This cover closes the left wheel bay of a robot vacuum cleaner from above and holds down the wheel's swinging arm; all places are from the tyre's centre on the axle. It meets a chassis wall at axle height that runs from 13.5 mm inboard to 29.2 outboard and from 72 behind to 33.3 ahead (43.3 inboard of 12.7 outboard), with ST2.9 screws 20 inboard at 15 ahead and 28 behind, and 5 outboard at 78.5 behind, under a deck 38.5 above. Inside turn a 70 x 19 tyre and the arm, which pivots 54 behind on a 28.1 sleeve inboard and an 8 mm stub outboard, has a 20 mm radius round the axle that must stop level, and a horn 10 to 19.5 outboard that must stop upright 46 behind; a 15 N spring hooks on 16.3 outboard, 24 ahead, 32.4 above, and a switch with 2 mm holes sits 18.7 outboard, 39.9 behind. Yearly need: 30,000.

The loads are small and the shape is complex, so I mould it in ABS with 2 mm walls.

Its side walls carry the upper halves of the arm's two bearings, 28.7 and 8.3 mm across; the chassis has the lower halves. The arm is thus laid in and held by three screws. The roof's underside lies 20 mm above the axle and is the upper stop. The horn passes through a slot whose front edge, 46 mm behind the axle, is the lower stop.

The tyre needs more height. A round fender, 1.8 mm thick, rises there, with 1.5 mm over the tread, and ends 38.3 mm up, just under the deck.

The spring pulls 10.4 mm above the roof on a 6.8 mm post. Its foot sees 15 x 10.4 / 30 = 5 MPa, and a rib along the roof spreads the pull. Two 1.9 mm pins place the switch. Two slotted ribs hold its leads away from the arm.

The model, in CadQuery:

```python
"""Wheel housing left.

Drawn where it stands in the robot: the origin is on the floor at the robot's middle, x points right, y forward, z up.
The left tyre's centre lies at (-115, 0, 35). The numbers below are for the right housing, which is mirrored at the end.
"""

import math
import cadquery as cq

DRAFT = 0.6
THIN = 2
COVE = THIN / 2
PILOT, CLEAR, BOSS = 2.3, 3.3, 6.6  # for thread-forming screws ST2.9
PEG_FIT = 1.9  # pegs that place switches and sensors by their 2 mm holes
HEIGHT = 80
HOUSING_FORKS = [(139.5, 10, 2.6, 59), (137, -18, 2.8, 59)]
MODULE = 0.6
PINION = 12
WHEEL_TRAIN = (24, 30, 36, 42)
ARM, DROP = sum(MODULE * (PINION + z) / 2 for z in WHEEL_TRAIN), 22
TYRE_D = 70
X_ARM, Z_AXLE = 125, TYRE_D / 2
R_AXLE_END = 20
SLEEVE_D = 28.6
TRUNNION_D = 8
HORN_R = 33
HORN_FRONT = 8
HOUSING = [(101.5, -72), (144.2, -72), (144.2, 33.3), (127.7, 33.3), (127.7, 43.3), (101.5, 43.3)]
HOUSING_SCREWS = [(95, 15), (95, -28), (120, -78.5)]
Z_HOUSING = Z_AXLE + R_AXLE_END + THIN
SPRING_POST = (131.3, 24)
ARM_SPRING_D = 7
HOOK_SEAT = (4.6, 1.4)
DROP_SWITCH = (133.7, -ARM + HORN_FRONT + 6.1)


def polar(r, degrees, at=(0, 0)):
    return at[0] + r * math.cos(math.radians(degrees)), at[1] + r * math.sin(math.radians(degrees))


def lean(height):
    """How far a drafted wall moves in over that height."""
    return height * math.tan(math.radians(DRAFT))


def level(z):
    return cq.Workplane("XY", origin=(0, 0, z))


def outline(inset, z):
    """The housing's outline, moved in on all sides."""
    x0, y0 = HOUSING[0]
    points = [
        cq.Vector(x + (inset if x == x0 else -inset), y + (inset if y == y0 else -inset), z)
        for x, y in HOUSING
    ]
    return cq.Wire.makePolygon(points, close=True)


def across(at, d, x0, x1):
    """A cylinder along x, at that place in y and z."""
    return cq.Workplane("YZ", origin=(x0, 0, 0)).center(*at).circle(d / 2).extrude(x1 - x0)


def post(at, d, z0, z1):
    """A round post that narrows from z0 to z1."""
    height = abs(z1 - z0)
    return cq.Solid.makeCone(
        d / 2, d / 2 - lean(height), height, cq.Vector(at[0], at[1], z0), cq.Vector(0, 0, z1 - z0)
    )


def pilot(at, d, mouth, end):
    """The cored hole of a thread-forming screw."""
    return post(at, d + 0.1, mouth, end)


def cable_fork(x, y, slot, floor, t, z0):
    """A rib along x with a slot in its top, into which leads are pressed."""
    reach, top = slot / 2 + 2.2 + (floor - z0) / 80, floor + 4
    rib = level(z0).center(x, y).rect(2 * reach, t).extrude(top - z0, taper=DRAFT)
    return rib.cut(level(floor).center(x, y).rect(slot, 2 * t).extrude(top - floor, taper=-DRAFT))


def screw_lug(p):
    """A lug round a screw, which widens a little towards the wall."""
    x0, y0 = HOUSING[0]
    q = (x0 + 0.8, p[1]) if p[0] < x0 else (p[0], y0 + 0.8)
    r_p, r_q = 4.2, 4.3
    way = math.degrees(math.atan2(q[1] - p[1], q[0] - p[0]))
    side = math.degrees(math.acos((r_p - r_q) / math.dist(p, q)))
    return (
        level(Z_AXLE)
        .moveTo(*polar(r_p, way + side, p))
        .threePointArc(polar(r_p, way + 180, p), polar(r_p, way - side, p))
        .lineTo(*polar(r_q, way - side, q))
        .threePointArc(polar(r_q, way, q), polar(r_q, way + side, q))
        .close()
        .extrude(THIN)
    )


PEG = polar(HORN_R, 90 + DROP / 2)
Z_ARM_SPRING = Z_AXLE + PEG[1]
Z_HOOK = (Z_ARM_SPRING - HOOK_SEAT[1] / 2, Z_ARM_SPRING + HOOK_SEAT[1] / 2)


def fender(t):
    """The tyre's arch, t inside its outer skin."""
    x0, x1, z0 = HOUSING[0][0] + 0.3 + t, X_ARM + 2.2 - t, Z_HOUSING - THIN - 2 * t
    block = level(z0).center((x0 + x1) / 2, 0).rect(x1 - x0, 90).extrude(HEIGHT - z0, taper=DRAFT)
    return block.intersect(across((0, Z_AXLE), TYRE_D + 6.6 - 2 * t, 95, 135))


def make_wheel_housing_right():
    """Upper bearings of the arm, both its stops, the tyre's fender, and seats of spring and switch."""
    roof = Z_HOUSING - THIN
    height = Z_HOUSING - Z_AXLE
    shell = cq.Solid.makeLoft([outline(0, Z_AXLE), outline(lean(height), Z_HOUSING)], True)
    housing = (
        cq.Workplane(obj=shell)
        .union(fender(0))
        .union(post(SPRING_POST, BOSS + 0.2, roof, Z_HOOK[0]))
        .union(level(Z_HOOK[0]).center(*SPRING_POST).circle(HOOK_SEAT[0] / 2).extrude(HOOK_SEAT[1]))
    )
    for p in HOUSING_SCREWS:
        housing = housing.union(screw_lug(p))

    pins = [(DROP_SWITCH[0] + s * 3.25, DROP_SWITCH[1]) for s in (1, -1)]
    housing = housing.union(level(roof).pushPoints(pins).circle(PEG_FIT / 2).extrude(Z_HOUSING + 5.5 - roof))
    for x, y, slot, floor in HOUSING_FORKS:
        housing = housing.union(cable_fork(x, y, slot, floor, 1.6, roof))

    # braces the post against the spring
    y0, y1 = -20, HOUSING[2][1] - 0.6
    brace = (
        level(roof)
        .center(SPRING_POST[0], (y0 + y1) / 2)
        .rect(1.6, y1 - y0)
        .extrude(Z_ARM_SPRING - ARM_SPRING_D / 2 - 1.5 - roof, taper=DRAFT)
    )
    housing = housing.union(brace)

    # the room inside, and the tyre's arch above it
    foot = outline(THIN, Z_AXLE)
    foot = foot.fillet(COVE + 0.5, foot.Vertices())
    head = foot.offset2D(-lean(roof - Z_AXLE))[0].moved(cq.Location(cq.Vector(0, 0, roof - Z_AXLE)))
    room = cq.Workplane(obj=cq.Solid.makeLoft([foot, head], True)).faces(">Z").edges().fillet(COVE)
    arch = fender(1.8).edges().filter(lambda edge: edge.Center().z > roof).fillet(COVE)
    housing = housing.cut(room).cut(arch)

    # the two seats of the arm, and the opening for its horn
    y0, y1 = -ARM - 13, -ARM + HORN_FRONT
    opening = (
        level(roof - 1)
        .center(X_ARM + 5.5, (y0 + y1) / 2)
        .rect(13, y1 - y0)
        .extrude(THIN + 2)
    )
    housing = (
        housing
        .cut(across((-ARM, Z_AXLE), SLEEVE_D + 0.1, 99, 106))
        .cut(across((-ARM, Z_AXLE), TRUNNION_D + 0.3, 140, 146))
        .cut(opening)
    )

    return (
        housing
        .cut(level(Z_AXLE).pushPoints(HOUSING_SCREWS).circle(CLEAR / 2).extrude(THIN))
        .cut(pilot(SPRING_POST, PILOT, Z_HOOK[0], Z_HOUSING))
        .cut(level(Z_HOOK[0]).center(*SPRING_POST).circle(3 / 2).extrude(HOOK_SEAT[1]))
    )


result = make_wheel_housing_right().mirror("YZ")
```
